One thumb screw keeps the slide-out cleaner tank of a parts washer in place. Design the tab on the tank's front that the screw holds.

Measure forward from the tank's front face and up from the top of the frame tube below it. The tank is 1 mm stainless 304. Its front is flat from 16 mm upward; below that it curves under, and its underside is at 14 mm. The screw's M6 nut sits in the tube, 19.5 mm forward, with a head 13 mm across that stands 1.5 mm high. The thumb screw has a 12 mm collar and a 24 mm knob, which fingers must be able to turn. The closed front panel is 58 mm forward.

Somebody will pull at the tank with the screw still in: allow for 100 N forward. Cleaner drips here, and hands reach past the tab. We make 3,000 washers a year.

An angle bridges the step between tank and tube. It is 1.5 mm 304, cut by laser and folded once, and is welded to the tank, which is of the same steel. No coat is needed against the drips.

The base lies 1.5 mm over the tube, on the nut's head, and reaches 30 mm forward. Its 6.6 mm hole gives the screw 0.6 mm of play, since the welded tank never stops in exactly the same place. From the screw's axis to the upright leg is 18 mm, so the knob turns with 6 mm to spare.

The upright leg is 34 mm high and laps the flat of the tank's front by 19.5 mm for welding. A pull of 100 N bends it where the flat begins: 100 x 13.75 / (30 x 1.5² / 6) = 122 MPa, against a proof stress of about 210 MPa. The edges are tumbled for the hands that pass them.

CAD program (build123d, mm):

```python
"""Tank tab. Origin: on the tank's front face, level with the base's underside, 1.5 mm over the frame tube; y points forward and z up."""

import math
from build123d import *

FRAME_SHEET = 1.5  # thickness of the tab's sheet
CLEAR = {3: 3.4, 4: 4.5, 5: 5.5, 6: 6.6, 8: 9, 10: 11, 12: 13.5}  # holes for screws
FRAME_IN = 40.5
TANK_Y = 240
TANK_W = 360
TAB_W, TAB_H, TAB_L = 30, 34, 30
X, Y, Z = Vector(1, 0, 0), Vector(0, 1, 0), Vector(0, 0, 1)


def tan(degrees):
    return math.tan(math.radians(degrees))


def oblong(x0, y0, x1, y1):
    return [(x0, y0), (x1, y0), (x1, y1), (x0, y1)]


def plate(face, outline, t, radius=0, mode=Mode.ADD):
    """A flat of thickness t on a plane, with rounded corners if a radius is given."""
    with BuildSketch(face) as flat:
        with BuildLine():
            Polyline(*outline, close=True)
        make_face()
        if radius:
            fillet(flat.vertices(), radius)
    extrude(flat.sketch, amount=t, dir=face.z_dir, mode=mode)


def fold(face, a, b, t, angle=90):
    """A bend on the edge a to b of a flat; it runs on to the left, and up for a positive angle. Gives the plane of the next flat."""
    start, end = face.from_local_coords(a), face.from_local_coords(b)
    along = (end - start).normalized()
    hinge = Axis(start + face.z_dir * (2 * t if angle > 0 else -t), along if angle > 0 else -along)
    with BuildSketch(Plane(start, along, along.cross(face.z_dir))) as edge:
        Rectangle((end - start).length, t, align=Align.MIN)
    revolve(edge.sketch, hinge, abs(angle))
    turn = Axis((0, 0, 0), hinge.direction)
    return Plane(hinge.position + (start - hinge.position).rotate(turn, abs(angle)), along, face.z_dir.rotate(turn, abs(angle)))


def flange(face, a, b, t, depth, mitres=(0, 0), angle=90):
    """A square flange, depth high outside, its ends cut back by the mitre angles. Gives its plane."""
    side, length, flat = fold(face, a, b, t, angle), math.dist(a, b), depth - 2 * t
    plate(side, [(0, 0), (length, 0), (length - flat * tan(mitres[1]), flat), (flat * tan(mitres[0]), flat)], t)
    return side


def at(point, z_dir=Z, x_dir=None):
    """A place: its origin, and where its own z and x point."""
    return Plane(point, x_dir or (Y if abs(Vector(z_dir).X) > 0.9 else X), z_dir).location


def holes(points, d, along=Z, length=12):
    """Holes through a wall, each centred on its point."""
    with Locations(*[at(p, along) for p in points]):
        Cylinder(d / 2, length, mode=Mode.SUBTRACT)


length = TAB_W
base = TAB_L
height = TAB_H
t = FRAME_SHEET
base_holes = [(0, TANK_Y - TANK_W / 2 - FRAME_IN, CLEAR[6])]
wall_holes = ()

with BuildPart() as angle:
    plate(Plane.XY, oblong(-length / 2, 2 * t, length / 2, base), t)
    flange(Plane.XY, (length / 2, 2 * t), (-length / 2, 2 * t), t, height)
    for x, y, d in base_holes:
        holes([(x, y, 0)], d)
    for x, z, d in wall_holes:
        holes([(x, 0, z)], d, Y)

result = angle.part
```
